A giant figure wears a hollow plastic shield on each shoulder. This part holds the shield's mounting plate out from the steel frame inside.

- Datum: the corner where the outer face of an upright box leg meets the top of its foot plate. The foot runs 215 mm outward. Both can be welded to.
- The mounting plate is 240 mm long up its slope and 400 mm wide. The middle of its back lies 404 mm out and 516 mm up.
- It faces up and outward, with its surface at 42° to the horizontal.
- The figure's plastic shoulder hangs over the inner end of this space, and the part must stay clear of it. Its underside rises outward at 50°, from 475 mm up at the leg's outer face to 664 mm up at 158 mm out.
- Load: a shield of about 20 kg, with wind of 0.5 kN square to the plate or 0.2 kN sideways.
- Outdoors, hidden under the shield.
- 24 a year.

Weight and wind act mostly in one upright plane, so a single flat plate in that plane is enough. A boxed bracket would need more cutting and more welds.

The plate is welded along 190 mm of the foot and 447 mm of the leg. Its outer edge follows the back of the mounting plate for the full 240 mm, at the required slope. The top runs level for 200 mm and then slopes down to the leg, 10 to 12 mm clear of the shoulder's underside. A square corner there would run into the shoulder.

Sideways wind is the weak direction. It bends the plate about a line some 500 mm long, 0.5 m from the middle of the shield: 0.2 × 0.5 = 0.1 kN·m. At 6 mm thick that gives 33 MPa.

It is laser-cut from S355, with 4 mm corners, and needs no bending or drilling.

The inner corner is cut off 10 mm along both edges, to clear the weld between leg and foot. A 4 mm radius alone would clear a fillet of only 2 mm, and the leg's 5 mm wall takes one of about 5 mm.

CAD program (FreeCAD, mm):

```python
"""Shield gusset."""

import math
import FreeCAD as App
import Part
from FreeCAD import Vector

COLUMN_X = 2820
COLUMN_TOP = 2365
CAP = (420, 420, 20)
BRIDGE = (150, 200, 5)
BRIDGE_FOOT_T = 8
SPIDER_T = 8
SHIELD_AXIS = [(3790, 2500), (2980, 3230)]
SHELL_SEAT = (240, 400)
SHIELD_SEAT_AT = 620
GUSSET_FOOT, GUSSET_TOP, GUSSET_T = 3120, [(3035, 2990), (2920, 2850)], 6
GUSSET_CUT = 10  # off the inner corner, along both edges, to clear the weld between leg and foot


def outline(points, radius):
    """A face through these corners, each rounded by the radius."""
    spots, turns = [Vector(x, y, 0) for x, y in points], []
    for k, spot in enumerate(spots):
        back = (spots[k - 1] - spot).normalize()
        on = (spots[(k + 1) % len(spots)] - spot).normalize()
        half = back.getAngle(on) / 2
        reach = radius / math.tan(half)
        middle = (back + on).normalize() * (radius / math.sin(half) - radius)
        turns.append((spot + back * reach, spot + middle, spot + on * reach))
    edges = []
    for before, turn in zip([turns[-1], *turns], turns):
        edges.append(Part.LineSegment(before[-1], turn[0]).toShape())
        edges.append(Part.Arc(*turn).toShape())
    return Part.Face(Part.Wire(edges))


BRIDGE_BASE = COLUMN_TOP + CAP[2] + BRIDGE_FOOT_T
BRIDGE_HALF = COLUMN_X + BRIDGE[1] / 2


def make_shield_gusset():
    """Drawn flat, with x outward and y up; the corner of leg and foot, the brief's datum, lies at x = 2920, y = 2393. The sloping outer edge carries the shield's mounting plate."""
    a, b = [Vector(x, y, 0) for x, y in SHIELD_AXIS]
    way = (b - a).normalize()
    outward = Vector(way.y, -way.x, 0)
    seat = a + way * SHIELD_SEAT_AT - outward * SPIDER_T
    ends = [seat + way * (side * SHELL_SEAT[0] / 2) for side in (-1, 1)]
    inner = [(BRIDGE_HALF, BRIDGE_BASE + GUSSET_CUT), (BRIDGE_HALF + GUSSET_CUT, BRIDGE_BASE)]
    face = outline([*inner, (GUSSET_FOOT, BRIDGE_BASE), *[(p.x, p.y) for p in ends], *GUSSET_TOP], 4)
    face.translate(Vector(0, 0, -GUSSET_T / 2))
    return face.extrude(Vector(0, 0, GUSSET_T))


result = make_shield_gusset()
Part.show(result)
```
